A gas spring helps carry a robot's lower arm, and it is hinged at both ends on pins like this one. The spring's eye is 30 mm wide and 70 mm across, with needle rollers that run straight on a 35 mm pin and need 0.5 mm of play on each side. The pin stands out from a machined iron face, in a 35 mm H7 bore that is 40 mm deep and has an M12 thread below its floor. It carries 22 to 30 kN square to its axis, all the time, while the eye rocks with every cycle. Two per robot make 600 a year.

Needles running on the pin itself ask for a hard, ground surface. That settles case-hardening steel 16MnCr5, hardened to 60 HRC with a 0.8 mm case; the core stays tough for the bending.

The pull acts 15.5 mm from the face: 30 kN × 15.5 mm = 465 N m. On a 35 mm shank with a 13.5 mm hole that is 113 MPa, so the hole for a central M12 screw does no harm.

The shank goes the full 40 mm into its seat and stands 31 mm out, which is the eye plus its two gaps. A head 50 mm across and 9 mm thick keeps the eye on. The shank bottoms in the seat, so tightening the screw cannot pinch the eye.

It is all one turned piece, drilled through, with only the shank ground afterwards. The 0.8 mm chamfer at the tip guides it through the needles.

CAD program (CadQuery, mm):

```python
"""Balancer pin."""

import cadquery as cq

LEAD_IN = 0.8
PLAY = 0.04
CLEARANCE = {3: 3.4, 4: 4.5, 5: 5.5, 6: 6.6, 8: 9, 10: 11, 12: 13.5, 16: 17.5, 20: 22}  # ISO 273

BALANCER_EYE_BORE, BALANCER_EYE_WIDTH, EYE_PLAY = 35, 30, 0.5  # needle roller bearing
PIN_SUNK = 40
PIN_HEAD = (50, 9)
PIN_SCREW = 12

result = (
    cq.Workplane("XY", origin=(0, 0, -PIN_SUNK))
    .circle((BALANCER_EYE_BORE - PLAY) / 2)
    .extrude(PIN_SUNK + BALANCER_EYE_WIDTH + 2 * EYE_PLAY)
    .faces(">Z").workplane()
    .circle(PIN_HEAD[0] / 2)
    .extrude(PIN_HEAD[1])
    .faces("<Z or >Z").edges().chamfer(LEAD_IN)
    .faces(">Z").workplane()
    .hole(CLEARANCE[PIN_SCREW])
)
```
